We need a sliding holder for the lower belt wheel on each tower of a big 3D printer; it also sets the belt's tension. It sits on the face of an upright 40 mm profile with one central slot for M5 nuts. Taking the wheel's axle as datum, square to that face, the belt's middle lies 46.5 mm out and both strands run upward. The wheel has 19 mm flanges and turns on a 15 mm long sleeve for an M5 screw. A fixed metal bracket 67 mm below the axle holds an M5 screw, parallel to the slot and 20 mm out, which must draw the holder down and bear the belt's pull: 124 N set, 400 N at most, as each of the two strands may bear 200 N. Allow 12 mm of adjustment, and a lock once it is set. 30 a year.

The part needs captive nuts from two directions and a deep slot for the wheel. Powder-printed PA12 gives these in one piece, and 30 a year would not pay for a mould.

The cheeks stand 15.3 mm apart, 0.3 mm more than the sleeve, so the wheel goes in freely and the screw still closes on it. The slot is 21 mm wide, which clears the flanges by 1 mm a side, and it is open upward for the belt. The axle screw's lock nut sits in a hexagon from behind.

The jack screw's lock nut goes into a pocket below the axle and bears on a 6 mm wall. The pocket is 7.2 mm long, since such a nut (ISO 7040) may be 6.8 mm high: a pocket of 6.6 mm would be 0.2 mm too short for a tall one. The nut's chamfer leaves a bearing ring of 6.9 mm round the 5.5 mm hole, some 14 mm². There the set 124 N is 9 MPa and 400 N is 29 MPa. PA12, with a strength of some 45 MPa, bears that as a short peak, and the jack screw takes up what creeps. The two M5 slots above the axle allow 6 mm each way and only hold the 8 mm base down, so the belt's pull doesn't depend on friction there. Two side gussets tie the body to that base.

The part in FreeCAD (millimetres):

```python
"""Idler fork."""

import math
import FreeCAD as App
import Part
from FreeCAD import Vector

CELL = 40
COS30 = math.cos(math.radians(30))
BRACKET_HOLE = CELL / 2
FOOT_T = 8  # the base, under the heads of M5 x 16 screws
BELT_H = 46.5
IDLER_W = 15
FORK_H = 60
FORK_SCREWS = (35, 58)
TENSION = 6
JACK_H = BRACKET_HOLE
JACK_NUT = -28
CHEEK_PLAY = 0.3  # room for the wheel's sleeve between the cheeks
CLEAR = {2.9: 3.3, 3: 3.4, 4: 4.5, 5: 5.5, 8: 9}


def block(x0, x1, y0, y1, z0, z1, r=0):
    """A box between two corners, with its upright edges rounded."""
    solid = Part.makeBox(x1 - x0, y1 - y0, z1 - z0, Vector(x0, y0, z0))
    if r:
        upright = [e for e in solid.Edges if e.BoundBox.ZLength > (z1 - z0) / 2]
        solid = solid.makeFillet(r, upright)
    return solid


def boss(d, start, end):
    """A cylinder from one point to another."""
    way = Vector(*end) - Vector(*start)
    return Part.makeCylinder(d / 2, way.Length, Vector(*start), way)


def prism(points, way):
    """A closed outline through points, extruded along a vector."""
    return Part.Face(Part.makePolygon(points + points[:1])).extrude(way)


def profile(points, x0, x1):
    """An outline of (y, z) points, extruded from x0 to x1."""
    return prism([Vector(x0, y, z) for y, z in points], Vector(x1 - x0, 0, 0))


def hexagon(af):
    return [Vector(af / 2 / COS30 * math.cos(math.radians(a)), af / 2 / COS30 * math.sin(math.radians(a)), 0) for a in range(0, 360, 60)]


FORK_NUT_H = 30

fork = block(-16, 16, JACK_NUT - 6, FORK_SCREWS[1] + 13, 0, FOOT_T, r=4)
solids = [profile([(JACK_NUT - 6, FOOT_T), (20, FOOT_T), (12, FORK_H), (-16, FORK_H), (JACK_NUT - 6, JACK_H + 10)], -16, 16)]
for x in (-16, 11):
    solids.append(profile([(12, FOOT_T), (FORK_SCREWS[1] + 9, FOOT_T), (12, 34)], x, x + 5))
fork = fork.multiFuse(solids).removeSplitter()

cuts = [
    block(-10.5, 10.5, -10.5, 30, BELT_H - IDLER_W / 2, BELT_H + IDLER_W / 2 + CHEEK_PLAY, r=4),
    boss(5.2, (0, 0, 0), (0, 0, FORK_H)),
    prism(hexagon(8.3), Vector(0, 0, FORK_NUT_H)),
]
for y in FORK_SCREWS:
    cuts.append(block(-CLEAR[5] / 2, CLEAR[5] / 2, y - TENSION - CLEAR[5] / 2, y + TENSION + CLEAR[5] / 2, 0, FOOT_T, r=2.7))
cuts.append(boss(CLEAR[5], (0, JACK_NUT - 6, JACK_H), (0, -6, JACK_H)))
cuts.append(block(-4.15, 4.15, JACK_NUT, JACK_NUT + 7.2, JACK_H - 4.8, FORK_H))  # the lock nut may be 6.8 high
for tool in cuts:
    fork = fork.cut(tool)

result = fork.removeSplitter()
Part.show(result)
```
